- A removable window beside a 40 W CO2 laser cutter. People look through it, and it must absorb stray light at 10.6 µm.
- Opening: 450 wide, 670 high, between steel posts and beams.
- It stands in two 3 mm thick shoes on the lower beam, with a 16 mm lip outside, and tips out at the top.
- Four magnets of 15 N, one near each corner, hold it by strike clips of 1 mm steel that wrap its top and bottom edges. The magnets' faces lie 6 mm inside the posts' outer face, with which the pane should be flush. One of the upper two has a built-in switch, which turns the laser off when the pane comes away.
- Two snap-in finger pulls, each with a 37.6 x 103.6 mm body for a 38 x 104 mm cut-out.
- One person lifts it out, with no tools. Five a year.

Acrylic is clear to the eye but absorbs 10.6 µm light, and it laser cuts with a clean edge, where polycarbonate would char. Flush outside, with a 1 mm clip inside, the 6 mm to the magnets leaves 5 mm for the sheet.

The pane measures 444 x 662. That is 3 mm of air at each side and 4 mm at top and bottom, which at the bottom is filled by the shoe and the clip.

To tip it, the hands work at half height against two magnets at the top: about 2 x 30 = 60 N, or 30 N a hand. Hence two pulls, level with each other, 170 mm either side of the middle. Their cut-outs leave 33 mm of sheet to the edge. All corners have 3 mm radii. The pane weighs about 1.7 kg.

The model, in OpenSCAD:

```openscad
// Front pane, lying on its inner face. The origin is the middle of that face; X runs along the width and Y up the height.

$fn = 96;

OVERHANG = 500;
POST = 50;
RAIL_H = 60;
SILL_Z = 630;
ROOF_Z = 1360;
PANE = 5;
GAP = 3;
UNDER_ROOF = ROOF_Z - RAIL_H;
POST_H = UNDER_ROOF - SILL_Z;
BAY = [POST - OVERHANG, 0];
PANE_H = POST_H - 8;
PULL_W = 38;
PULL_H = 104;
PULL_INSET = 55;

CORNER_R = 3;
eps = 0.01;

// A rectangle with round corners, extruded from z0 to z1.
module slab(w, h, z0, z1, r) {
    translate([0, 0, z0])
        linear_extrude(z1 - z0)
            offset(r = r)
                square([w - 2 * r, h - 2 * r], center = true);
}

// A clear pane for one bay of the left side, with cut-outs for its pulls.
module side_pane(bay, sides) {
    bay_w = bay[1] - bay[0];
    difference() {
        slab(bay_w - 2 * GAP, PANE_H, 0, PANE, CORNER_R);
        for (side = sides)
            translate([side * (bay_w / 2 - PULL_INSET), 0, 0])
                slab(PULL_W, PULL_H, -eps, PANE + eps, CORNER_R);
    }
}

side_pane(BAY, [-1, 1]);
```
